A gripper needs a type label on the upper face of its aluminium body, 1,500 a year. It is centred 35 mm from the rear face, on the body's middle line. Two pin holes with 3.4 mm mouths open there, 8 mm either side of the middle, and the label should cover most of each to keep dirt out. The flat surface is 32 mm wide; lengthwise it is free from 27.2 mm, where bolt holes end, to 40 mm, where a groove begins. The surface may be greasy in use and reach 60 °C, and the label is torn off and replaced whenever the pins come out for service.

Because service destroys it, the label has to be cheap and quick to replace: self-adhesive polyester film, 0.1 mm thick, cut on a steel-rule die. Polyester stands grease and 60 °C.

It is 18 mm long and 6 mm wide. Its ends lie 9 mm from the middle, so they pass the centres of the pin holes by 1 mm and leave only a 0.7 mm crescent of each mouth open. The width covers 3 mm either side of the holes' centres, against a mouth radius of 1.7 mm, which leaves film to stick all along both edges.

Corners with a 0.4 mm radius are less likely to lift than sharp ones.

The model, in build123d:

```python
"""Label. Blank type label; it covers most of the upper mouths of the pivot holes."""

from build123d import *

LABEL_L, LABEL_W, LABEL_T, LABEL_R = 18, 6, 0.1, 0.4

with BuildPart() as label:
    with BuildSketch():
        RectangleRounded(LABEL_L, LABEL_W, LABEL_R)
    extrude(amount=LABEL_T)

result = label.part
```
